Two front legs of an outdoor folding chair must be held 384 mm apart, inner face to inner face, by a cross member near the floor. The legs are wood, 23 mm thick and 40 mm deep. A sideways push on the seat puts about 31 Nm into each joint, bending the member in the plane of the two legs. When the chair is folded, the other pair of legs comes to rest against the member's upper rear edge. It stays in rain and sun all year without a coating. The legs' outer faces should remain unbroken at the joints. The works needs 5,000 a year at low cost.

A cut tenon would add an operation and take away section where the bending is greatest. Instead the whole strip enters the leg. It is teak, moulded to 28 x 15 with 3 mm corners and cross-cut to 422, so 19 mm goes into each leg and 4 mm of leg covers the end.

The 28 mm side lies along the legs, in the plane of the bending: 31 Nm gives about 17 MPa. The rounded corners fit a mortise cut by a router, and they give the folded legs a blunt edge to rest on. A 6 mm hole, 8 mm inside each leg's inner face, takes a peg that locks the glued joint. It passes through the middle of the 28 mm depth, where it takes little strength.

The part in FreeCAD (millimetres):

```python
"""Front stretcher."""

import FreeCAD as App
import Part
from FreeCAD import Vector

FRAME_W = 430  # over the outer faces of the front legs
LEG_T = 23
STRETCHER_W, STRETCHER_T, STRETCHER_R = 28, 15, 3
TENON_L = 19
DOWEL_D = 6
PEG_AT = 8  # from the leg's inner face
LONG_X = FRAME_W / 2 - LEG_T
leg_x = LONG_X

length = 2 * (leg_x + TENON_L)
bar = Part.makeBox(
    length,
    STRETCHER_W,
    STRETCHER_T,
    Vector(-length / 2, -STRETCHER_W / 2, -STRETCHER_T / 2),
)
long_edges = [e for e in bar.Edges if e.BoundBox.XLength > length / 2]
bar = bar.makeFillet(STRETCHER_R, long_edges)

holes = [
    Part.makeCylinder(DOWEL_D / 2, STRETCHER_T + 2, Vector(x, 0, -STRETCHER_T / 2 - 1))
    for x in (-(leg_x + PEG_AT), leg_x + PEG_AT)
]

result = bar.cut(holes)
Part.show(result)
```
